Your part opens cans, lifts crown caps 6 mm high and strips wire. It folds into the tail of a multitool handle, between a bit holder and a cord ring, in a gap of 1.6 mm.

Datum: its pivot, a 3.9 mm pin; x runs along the shut tool, y toward the handle's back.
- Above it, a lever limits it to y = 3.6 from x = 7 to 14, and to y = 4.8 beyond x = 17.
- Below, the other handle begins at y = −7.3.
- The folded pliers fill the space under a line from (21, −5.6) to (41, −1.7).
- A lock tooth, x = −0.5 to 1.4, comes down to y = 4.5 and lifts clear of a 5.9 mm radius. It must hold the part shut, and again after a clockwise turn of 180 degrees.

A fingernail starts it from below. It takes 50 N at the tip, and meets food acids and rain. 150,000 a year.

One flat profile can do all three jobs, so the opener is blanked from 1.5 mm 420 stainless, hardened to 52 HRC, and ground only along its cutting edges.

The claw reaches x = 33.5, over the back of the folded pliers. Its lower edge is ground from one side at 35 degrees, to a 0.05 mm land. Below it a short lifter ends at x = 20.3, just before the pliers' tip. The mouth between them is about 6.3 mm high and takes a 6 mm crown cap; a fingernail can pull on the same lifter. The wire stripper is a V-notch in the lower edge, about 3.7 mm deep, bevelled at 45 degrees.

The tang is a round of 5.6 mm radius for the tooth to ride on. A step 1.1 mm high holds it shut. On the opposite side a notch with a square flank locks it open, with 0.87 mm of overlap. At 50 N the tooth sees 50 × 33.5 / 5 = 335 N.

The model, in CadQuery:

```python
"""Opener."""

from math import radians, tan
import cadquery as cq

TAIL = cq.Vector(-86.8, -0.8)
PIVOT_D = 4
SWING = 180
BLADE_T = 2.3
TANG_R, TANG_FLAT, TOOTH_ROOM = 5.6, 4.5, 0.2  # the tang
LEVER_PIN, EAR_R = cq.Vector(-75.4, 4.6), 1.8
KEEL_Y = LEVER_PIN.y - EAR_R
TOOTH_BACK, TOOTH_FRONT, TOOTH_TOP, TOOTH_LEAN = -0.5, 1.4, 7.3, 0.45  # about the tail pivot
TOOL_T = 1.5
TOOL_BACK = -7
TOOL_TOP = KEEL_Y - TAIL.y - 0.3
LIP_Y = -7.2
OPENER_EDGE, OPENER_GRIND = [(23, 0.7), (33.5, -2.4)], (0.05 - TOOL_T / 2, 35)
STRIPPER, STRIPPER_GRIND = [(8.4, TOOL_BACK, 0.6), (10.5, -2.8, 0.4), (12.6, TOOL_BACK, 0.6)], (OPENER_GRIND[0], 45)  # sharpened from one side
OPENER = [(7, TOOL_TOP, 3), (14, TOOL_TOP, 6), (18, 4.3, 8), (27, 4, 10), *OPENER_EDGE[::-1], (18, 1, 2), (17.6, -5.3, 1.2), (20.3, -5.6, 0.3), (20.2, LIP_Y, 0.8),
          *STRIPPER[::-1]]  # claw, stripper notch and lifter for a crown cap 6 high (DIN 6099)


def outline(corners):
    """A plate through the corners of an outline, each rounded by its third number."""
    plate = (
        cq.Workplane("XY", origin=(0, 0, -TOOL_T / 2))
        .polyline([c[:2] for c in corners])
        .close()
        .extrude(TOOL_T)
    )
    for corner in corners:
        if len(corner) == 3:
            x, y, radius = corner
            plate = plate.edges("|Z").edges(cq.selectors.NearestToPointSelector((x, y, 0))).fillet(radius)
    return plate


def bevel(corners, grind, before=0, after=0):
    """What is ground off along an edge, run on past its ends. The metal lies to its left, and rises from a height at an angle."""
    points = [cq.Vector(*c[:2]) for c in corners]
    along = (points[1] - points[0]).normalized()
    points[0] -= along * before
    points[-1] += (points[-1] - points[-2]).normalized() * after
    path = cq.Wire.makePolygon(points)
    if len(corners) == 3:
        path = path.fillet(corners[1][2])

    z, slope, up = grind[0], tan(radians(grind[1])), cq.Vector(0, 0, 1)
    left, width = up.cross(along), (BLADE_T / 2 + 1 - z) / slope
    overlap = 0.3  # less than the radius of the stripper notch
    low = points[0] - left * overlap + up * (z - overlap * slope)
    high = points[0] + left * width + up * (z + width * slope)
    top = points[0] - left * overlap + up * (z + width * slope + 1)
    profile = cq.Wire.makePolygon([low, high, high + up, top], close=True)
    return cq.Workplane(obj=cq.Solid.sweep(profile, [], path))


def tooth_slot(room):
    """A slot that takes the lever's tooth, with room in front and under it but none at its back, about the tail pivot."""
    front, floor = TOOTH_FRONT + room, TANG_FLAT - room
    return outline([(TOOTH_BACK, floor), (front, floor), (front, TOOTH_TOP, 0.4), (TOOTH_BACK - TOOTH_LEAN, TOOTH_TOP, 0.7)])


def tool_blank(corners):
    """The profile with its tang: a step that the lever's tooth holds shut, a round for it to ride on, and a lock notch whose tall flank is the stop."""
    step = outline([(TOOTH_BACK, TANG_FLAT), (TANG_R, TANG_FLAT), (TANG_R, TOOTH_TOP), (TOOTH_BACK - TOOTH_LEAN, TOOTH_TOP)])
    return (
        cq.Workplane("XY", origin=(0, 0, -TOOL_T / 2))
        .circle(TANG_R)
        .extrude(TOOL_T)
        .cut(step)
        .union(outline([(0, TOOL_BACK), (0, TANG_FLAT), (3, TANG_FLAT), *corners]))
        .cut(tooth_slot(TOOTH_ROOM).rotate((0, 0, 0), (0, 0, 1), SWING))
        .moveTo(0, 0)
        .circle(PIVOT_D / 2)
        .cutThruAll()
    )


result = (
    tool_blank(OPENER)
    .cut(bevel(OPENER_EDGE, OPENER_GRIND, after=2))
    .cut(bevel(STRIPPER, STRIPPER_GRIND, 1, 1))
)
```
